The moving front of a pneumatic linear module: it joins two guide shafts, piston rod and tool. Datum: the body's underside (z 0) and middle line (y 0).
- 12 mm shafts at y ±18, z 28, tapped to suit; the joint must not loosen.
- Piston rod at y 0, z 15, with an M5 stud; its nut (ISO 7040) and washer, up to 7.9 mm high, stay below the front face.
- Two M6 strike rods behind, at y 0, z 39 and y 15, z 7.5.
- Tool pattern in front: M6 at y ±24, z 20 with 9 mm sleeve seats 2.1 mm deep; M5 at y ±15, z 36.5; 4 mm dowels at y ±9, z 36.5.
- The same pattern, at the same y, on the top edge at z 48.
- A fixed plate with its top at z 0 reaches 0.5 mm under this part.
- Tool load 49 N, up to 191 mm ahead of the rear face; cylinder force up to 251 N.
- 50 a year.

Almost every hole position is given, so the work lies in making them fit one plate. It is milled from 6061, 60 mm wide and 12 mm thick, from z 2 to z 48, and anodised. The 2 mm below keep it clear of the fixed plate.

The tight spot in front is between a shaft screw and the nearest sleeve seat, 10 mm apart. An M6 head needs an 11 mm counterbore, which would just break into the 9 mm seat. M5 with a 9.5 mm counterbore leaves 0.75 mm, so M5 it is. Behind, the shaft's 12 mm seat comes closer still to the M5 tool thread, 9 mm away: the wall is 0.5 mm, but only over the seat's depth of 1.5 mm.

Thickness follows from the same screws: 5.5 mm for the head, 1.5 mm for the shaft's seat behind, and 5 mm of metal between. Those seats locate the shafts, so the screws only clamp.

The rod's nut stands in a 13 mm recess, 8.5 mm deep. In one of 7.5 mm the tallest nut and washer would stand 0.4 mm proud. 8.5 mm clears them even if it is milled 0.2 mm shallow, and leaves 3.5 mm of metal under the washer. Strike rods and tool screws get threads through the full plate. The top-edge holes lie in the middle of its thickness.

The part in CadQuery (millimetres):

```python
"""Front plate."""

import math
import cadquery as cq

LEAD_IN = 0.4
DRILL_POINT = 140
PITCH = {2.5: 0.45, 3: 0.5, 4: 0.7, 5: 0.8, 6: 1, 8: 1.25}
CLEARANCE = {2.5: 2.9, 3: 3.4, 4: 4.5, 5: 5.5, 6: 6.6, 8: 9}
COUNTERBORE = {2.5: 5, 3: 6, 4: 8, 5: 9.5, 6: 11}
SLEEVE_D = 9
SLEEVE_SEAT = 2.1
BODY_W = 60
BODY_H = 48
FRONT_T = 12
PLATE_LIFT = 2
SHAFT_D, SHAFT_Y, SHAFT_Z, SHAFT_SEAT = 12, 18, 28, 1.5
FRONT_SCREW = 5  # the counterbore for a larger one would break into the flange's sleeve seat
MAIN_Z = 15
GRID = 48
RETURN_DAMPER, RETURN_STOP = (0, 39), (15, 7.5)  # y, z in the body
FLANGE_LOW_Z, FLANGE_HIGH_Z, FLANGE_M5_Y, FLANGE_PIN_Y = 20, 36.5, 15, 9
WAY = {"+X": (1, 0, 0), "-X": (-1, 0, 0), "+Z": (0, 0, 1)}


class Step:
    """One diameter of a hole; its depth counts from the mouth."""

    def __init__(self, kind, d, depth, through=False):
        self.kind = kind
        self.d = d
        self.depth = depth
        self.through = through


class Holes:
    """Like holes: the way their mouths look, the mouths' middles, and the steps from the mouth inward."""

    def __init__(self, face, at, steps):
        self.face = face
        self.at = at
        self.steps = steps


def drilled(d, depth, through=False):
    return [Step("drill", d, depth, through)]


def reamed(d, depth):
    return [Step("ream", d, depth)]


def tapped(d, depth, through=False):
    return [Step("tap", d, depth, through)]


def sunk(d, depth):
    return [Step("sink", d, depth)]


def seat(d, depth):
    return [Step("seat", d, depth)]


def cleared(size, thickness):
    return drilled(CLEARANCE[size], thickness, True)


def counterbored(size, depth, thickness):
    return sunk(COUNTERBORE[size], depth) + cleared(size, thickness)


def both(size):
    return (-size, size)


def grid(*axes):
    """Every point that these x, y and z give; each is one size or several."""
    xs, ys, zs = (a if isinstance(a, (tuple, list)) else [a] for a in axes)
    return [(x, y, z) for x in xs for y in ys for z in zs]


def core(step):
    """Diameter and depth of the drill that opens a step."""
    if step.kind == "tap":
        pitch = PITCH[step.d]
        return round(step.d - pitch + 0.01, 1), step.depth + 2 * pitch
    if step.kind == "ream":
        return step.d - 0.2, step.depth + 1
    return step.d, step.depth


def point_length(d):
    return d / 2 / math.tan(math.radians(DRILL_POINT / 2))


def hole_profile(steps):
    """Radius and height round a hole whose mouth lies at z = 0."""
    points, top = [(0, 0)], 0
    for step in steps:
        r = step.d / 2
        if top == 0 and step.kind in ("seat", "ream"):
            points += [(r + LEAD_IN, 0), (r, -LEAD_IN)]
        else:
            points.append((r, -top))
        points.append((r, -step.depth))
        top = step.depth
    if step.through or step.kind in ("seat", "sink"):
        return points + [(0, -top)]
    d, depth = core(step)
    return points + [(d / 2, -top), (d / 2, -depth), (0, -depth - point_length(d))]


def facing(face, point):
    return cq.Location(cq.Plane(origin=point, normal=WAY[face]))


def drill(part, table):
    """Cuts a table of holes from a part."""
    for row in table.values():
        tool = cq.Workplane("XZ").polyline(hole_profile(row.steps)).close().revolve(360, (0, 0, 0), (0, 1, 0)).val()
        for point in row.at:
            part = part.cut(cq.Workplane(obj=tool.moved(facing(row.face, point))))
    return part


CENTRING = seat(SLEEVE_D, SLEEVE_SEAT)
FRONT_PLATE_HOLES = {
    "shaft screws": Holes("+X", grid(FRONT_T, both(SHAFT_Y), SHAFT_Z), counterbored(FRONT_SCREW, 5.5, FRONT_T)),
    "shaft seats": Holes("-X", grid(0, both(SHAFT_Y), SHAFT_Z), seat(SHAFT_D, SHAFT_SEAT)),
    "piston rod": Holes("+X", grid(FRONT_T, 0, MAIN_Z), sunk(13, 8.5) + cleared(5, FRONT_T)),  # the tallest nut and washer take 7.9
    "strike rods": Holes("-X", [(0, *RETURN_DAMPER), (0, *RETURN_STOP)], tapped(6, FRONT_T, True)),
    "flange M6": Holes("+X", grid(FRONT_T, both(GRID / 2), FLANGE_LOW_Z), CENTRING + tapped(6, FRONT_T, True)),
    "flange M5": Holes("+X", grid(FRONT_T, both(FLANGE_M5_Y), FLANGE_HIGH_Z), tapped(5, FRONT_T, True)),
    "flange dowels": Holes("+X", grid(FRONT_T, both(FLANGE_PIN_Y), FLANGE_HIGH_Z), reamed(4, 3.1)),
    "edge M6": Holes("+Z", grid(FRONT_T / 2, both(GRID / 2), BODY_H), CENTRING + tapped(6, 13)),
    "edge M5": Holes("+Z", grid(FRONT_T / 2, both(FLANGE_M5_Y), BODY_H), tapped(5, 5.5)),
    "edge dowels": Holes("+Z", grid(FRONT_T / 2, both(FLANGE_PIN_Y), BODY_H), reamed(4, 3.1)),
}

plate = cq.Workplane("XY", origin=(0, 0, PLATE_LIFT)).box(
    FRONT_T, BODY_W, BODY_H - PLATE_LIFT, centered=(False, True, False)
)

result = drill(plate, FRONT_PLATE_HOLES)
```
